Two 32007 X taper bearings carry a gearbox's output shaft, and this piece holds their outer rings, 62 mm across and 14 mm wide. It sits in the front of a steel gear body whose bore is 89 mm and ends at 36 mm on the gear teeth's end faces. Take the body's front face as zero: the back faces of the outer rings lie at 14 and 20 mm, facing each other. Ahead of zero, an aluminium flange with an 80 mm bore, 4.2 mm deep, must be centred on this piece. The mouth of that bore is widened to 84.4 mm, 1.15 mm deep, for an O-ring of 80 x 1.5 mm, which must seal against this piece. The front bearing carries 4.4 kN radially, and the shaft brings 2.5 kN of thrust either way, in grease. The outer rings must stay put and in line for 20,000 h. We need 2,000 a year.

Both bearing seats belong in one piece, so that their alignment doesn't depend on a joint. I turn it from C45 and grind the seats. The load is modest for a wall of 13.5 mm between bearing and body, so plain carbon steel serves.

A rib 6 mm wide fills the space between the outer rings and takes thrust from either side. Its 55 mm bore leaves 3.5 mm of shoulder all round. It also leaves the inner edge of each ring's back face open, so a worn ring can be driven out from the other end.

The seats are 61.98 mm, for a light press on the outer rings. The outside is 89.03 mm over 36 mm, which presses into the body and stops on the teeth's ends. In front, a spigot of 79.96 mm and 4 mm length centres the flange, with 0.2 mm left before its floor, so that the flange seats on the body. The O-ring lies round the spigot, and the shoulder behind it, flush with the body's front face, squeezes its cord from 1.5 to 1.15 mm.

CAD program (OpenSCAD, mm):

```openscad
// Bearing housing. Pressed in against the ends of the ring's teeth, and shut in by the flange.

$fn = 192;

LEAD = 0.5;
PLAY = 0.04;
PRESS = 0.03;  // steel in steel
TAPER_SEAT = 0.02;
OUT_BEARING = [35, 62, 18];
BODY_SEAT_D = 89;  // wider than the teeth's roots, so that the broach runs through
BODY_SEAT_L = 36;
NOSE_SPIGOT_D = 80;  // the housing's spigot for the flange
NOSE_SPIGOT_L = 4;
CUP_RIB_D = 55;  // the housing's rib between the bearings
CUP_RIB_L = 6;

// Points [radius, z] of a half section that is given by corners [diameter, z] and [diameter, z, chamfer].
function corners(section) =
    let (n = len(section), points = [for (c = section) [c[0] / 2, c[1]]])
    [for (k = [0 : n - 1])
        let (p = points[k], beside = [points[(k + n - 1) % n], points[(k + 1) % n]])
        each (len(section[k]) == 3
            ? [for (q = beside) p + (q - p) * section[k][2] / norm(q - p)]
            : [p])];

// Corners of a groove in diameter d that starts at z; a negative width runs toward -z.
function groove(d, z, floor_d, width) =
    [[d, z], [floor_d, z], [floor_d, z + width], [d, z + width]];

// A turned piece from its half section, revolved about z.
module turned(section) {
    rotate_extrude()
        polygon(corners(section));
}

CUP_RIB_Z = OUT_BEARING[2] - NOSE_SPIGOT_L;
CUP_SEAT_D = OUT_BEARING[1] - TAPER_SEAT;
BEARING_HOUSING = [
    [CUP_SEAT_D, -NOSE_SPIGOT_L, LEAD],
    [NOSE_SPIGOT_D - PLAY, -NOSE_SPIGOT_L, LEAD],
    [NOSE_SPIGOT_D - PLAY, 0],
    [BODY_SEAT_D + PRESS, 0, 0.3],
    [BODY_SEAT_D + PRESS, BODY_SEAT_L, LEAD],
    [CUP_SEAT_D, BODY_SEAT_L, LEAD],
    each groove(CUP_SEAT_D, CUP_RIB_Z + CUP_RIB_L, CUP_RIB_D, -CUP_RIB_L)
];

turned(BEARING_HOUSING);
```
